Please design the conductor that brings the line into the top contact of a 12 kV fuse cutout. It carries 100 A continuously, at no more than 3.5 A/mm².

All positions are from the centre of the saddle's flat front face. The part is clamped there by two M6 bolts, 17 mm to each side, and an M6 stud 3 mm above centre. Contact flanges 30 mm high, reaching 25 mm to each side, press on its front. Washers 16 mm in diameter sit 36 mm to each side and must stay free. The porcelain ends 22 mm above centre.

The line arrives on an M8 short-square bolt entered from the front, whose square is 8 mm wide and 3 mm long. A lug, or a 26 mm high conductor clamp with 34 mm between its ears, must lie flat on the back above the porcelain. Outdoor use; 20,000 a year.

Stiffness and the bolt set the thickness here, as the current needs only 29 mm². The bolt's square is 3 mm long and must stay inside the copper, or the lug won't lie flat. That gives 3.04 mm plate.

The foot is 50 × 30 mm, so it backs both contact flanges and stops 3 mm short of the clamp's washers. A 30 mm wide strap rises from it, narrow enough for the ears of the conductor clamp. Its section is 91 mm², and 64 mm² beside the bolt hole, so 100 A gives at most 1.6 A/mm².

The bolt sits 55 mm above centre. That puts the lower edge of the conductor clamp 20 mm above the porcelain. Its hole is an 8.8 mm square, which stops the bolt from turning.

The part is flat, so one die blanks and pierces it with no bend. Tin keeps the bolted joints sound outdoors.

The model, in build123d:

```python
"""Upper terminal. X points to the front and Z up; the origin is on the porcelain's axis, 45 mm behind the centre of the saddle's front face."""

from build123d import *

PLATE = 3.04
CORNER_R = 2
M6_HOLE = 6.6
NECK_HOLE = 8.8
SADDLE_X = 45
CENTRE_HOLE_Z = 3
STRAP_W = 30
STRAP_END = 13
UPPER_STUD_Z = 55
HOOD_W = 50
BOLT_Y = 17
JAW_ROOT_H = 30

with BuildPart() as terminal:
    with BuildSketch(Plane.YZ.offset(SADDLE_X)) as outline:
        Rectangle(HOOD_W, JAW_ROOT_H)
        Rectangle(STRAP_W, UPPER_STUD_Z + STRAP_END, align=(Align.CENTER, Align.MIN))
        fillet(outline.vertices(), 2 * CORNER_R)
        with Locations((-BOLT_Y, 0), (0, CENTRE_HOLE_Z), (BOLT_Y, 0)):
            Circle(M6_HOLE / 2, mode=Mode.SUBTRACT)
        with Locations((0, UPPER_STUD_Z)):
            RectangleRounded(NECK_HOLE, NECK_HOLE, 1, mode=Mode.SUBTRACT)
    extrude(amount=PLATE)

result = terminal.part
```
